- Supports the lower run of a rubber track under a 70 kg vehicle; 80 a year.
- Datum: the wheel's axis and the track's middle plane.
- Belt's inner face: 65 from the axis. Belt 110 wide, with a central row of lugs 28 high and 42 wide.
- Fixed 25 mm journal, from 42 inboard to 41.5 outboard. A 32 mm collar stops the inner bearing; a 30 mm washer clamps the outer one.
- Two sealed bearings, 25 × 52 × 15, one at each end, with a 32 mm spacer tube between them. Each sits in a corrugated steel ring, 14 wide, for a 54 mm bore, squeezed 0.5 on diameter.
- Load: 1.03 kN on landing. About 150 rpm.
- Mud, grit, and sun that warms the wheel by 30 K.

Polyethylene sheds mud, does not corrode and turns quickly from a billet. At 80 a year a mould would not pay.

The wheel is 130 in diameter and 84 wide, so the end washer clamps the bearings and not the journal's end. A groove 48 wide and 31 deep clears the lugs by 3 mm at each side and at the tip. That leaves two 18 mm rims to carry the belt.

Each bearing seat is 15 deep and lies within the thickness of a rim. Warmed by 30 K, the plastic bore grows about 0.22 mm more than the steel. The ring's 0.5 mm squeeze covers that. The seat is 53.92 in diameter. A 46 mm relief behind it keeps the shoulder on the outer ring only, and the 38 mm bore clears the spacer by 3 mm.

The part in build123d (millimetres):

```python
"""Road wheel."""

from build123d import *

LEAD_IN = 0.5
ROAD_D = 130
WHEEL_W = 84
GROOVE_W = 48
ROAD_CORE_D = 68
WHEEL_BORE = 38
BEARING_W = 15
WHEEL_SEAT_D = 53.92
WHEEL_RELIEF_D = 46


def half_section(*points):
    """The (radius, z) outline of a turned piece."""
    with BuildSketch(Plane.XZ) as section:
        Polygon(*points, align=None)
    return section.sketch


diameter = ROAD_D
core = ROAD_CORE_D

rim, seat, bore, face, flank = diameter / 2, WHEEL_SEAT_D / 2, WHEEL_BORE / 2, WHEEL_W / 2, GROOVE_W / 2
half = [(bore, face - BEARING_W - 1), (WHEEL_RELIEF_D / 2, face - BEARING_W - 1), (WHEEL_RELIEF_D / 2, face - BEARING_W), (seat, face - BEARING_W), (seat, face - LEAD_IN), (seat + LEAD_IN, face),
        (rim - 1, face), (rim, face - 1), (rim, flank), (core / 2, flank)]
with BuildPart() as body:
    revolve(half_section(*half, *[(r, -z) for r, z in reversed(half)]), Axis.Z)

result = body.part
```
